We have two identical small direct-drive joints in each camera, so 50 of these a year. The part holds bearings and stator on a 3 mm web.

Datum: the web's face, z = 0, positive towards the moving link. The web has an 18.5 mm bore, four M2 countersunk screws at radius 13.3 on the diagonals, and a 9.4 x 5.4 lead window centred at radius 13.6. Two 10 x 15 x 4 bearings lie at z = -1.5 to 2.5 and z = 9 to 13. A wave spring, 20 N when 1.2 high, preloads them against the rear outer ring; a sleeve of 11.7 outside joins the inner rings. The stator has an 18.5 bore and stands at z = 5 to 12, its windings 0.9 longer at each end. The rotor, 33 outside, starts at z = 4.5. In the tilt joint the web is the floor of a 34 mm bore, 8.5 deep; in the roll joint the moving link's 33 mm mouth reaches back to z = 3.

Worst load: 0.45 kg centred at z = 45, at 5 g, plus 0.08 N m of motor torque.

Everything here hangs on concentric diameters, so this is a lathe part in 6061 aluminium. It is turned from both ends, then drilled, tapped and notched.

One tube of 18.46 mm does three jobs: its rear end pilots in the web, its outside carries the bonded stator, and its bore holds both bearings. The front bearing's pocket is 15.025 mm, for bonding. The rear one is 15.01 mm so that the ring can slide, and it runs 1.2 mm deeper than the bearing to house the spring. Between them a 13.6 mm shoulder backs the front bearing and the spring, and clears the sleeve. The wall over the bearings is 1.7 mm; the load there is 22 × 44.5 / 10.5, about 93 N.

A 32 mm flange, 3.5 mm thick, takes the four M2 threads and ends 1 mm short of the rotor. All round, it clears the tilt joint's bore by 1 mm and the roll joint's turning mouth by 0.5 mm, so it can't grow. A small step lifts the stator to z = 5 so its windings clear the flange. A 5 mm notch lets the motor's lead out to the window.

The part in CadQuery (millimetres):

```python
"""Motor seat."""

import cadquery as cq

BEARING_BACK = -1.5
BEARING_BOND, JOURNAL_PLAY = 0.025, 0.01  # the front outer ring is bonded; the rear one and the inner rings slide
WAVE_ROOM = 1.2
SEAT_T, SEAT_TOP, SEAT_STEP = 3.5, 13, 1
LEAD_NOTCH_W = 5
STACK_AT = 5
GLUE = 0.04
LEAD_IN = 0.3
bearing_d, bearing_w, outer_bore = 15, 4, 13.6
tube_d, flange_d, screw_r, notch_r, rise = 18.5, 32, 13.3, 11, 0


def half_section(points):
    """Half the section of a round piece, from (radius, z) corners."""
    return cq.Workplane("XZ").polyline(points).close()


def sleeve_ends():
    """The sleeve fills the room between the two bearings."""
    return BEARING_BACK + bearing_w, SEAT_TOP + rise - bearing_w


tube, bonded, sliding, c = (tube_d - GLUE) / 2, (bearing_d + BEARING_BOND) / 2, (bearing_d + JOURNAL_PLAY) / 2, LEAD_IN
flange, step, shoulder = flange_d / 2, tube_d / 2 + SEAT_STEP, outer_bore / 2
(rear, front), low, stack, top = sleeve_ends(), BEARING_BACK, STACK_AT + rise, SEAT_TOP + rise

seat_screws = cq.Workplane("XY").polarArray(screw_r, 45, 360, 4).circle(1).extrude(SEAT_T)

lead_notch = (
    cq.Workplane("XY")
    .center(0, -notch_r - flange_d / 4)
    .slot2D(flange_d / 2, LEAD_NOTCH_W, 90)
    .extrude(SEAT_T)
)

seat = (
    half_section([(sliding + c, low), (tube - c, low), (tube, low + c), (tube, 0), (flange, 0), (flange, SEAT_T), (step, SEAT_T), (step, stack), (tube, stack),
                  (tube, top - c), (tube - c, top), (bonded + c, top), (bonded, top - c), (bonded, front), (shoulder, front),
                  (shoulder, rear + WAVE_ROOM), (sliding, rear + WAVE_ROOM), (sliding, low + c)])
    .revolve(360, (0, 0, 0), (0, 1, 0))
    .cut(seat_screws)
    .cut(lead_notch)
)

result = seat
```
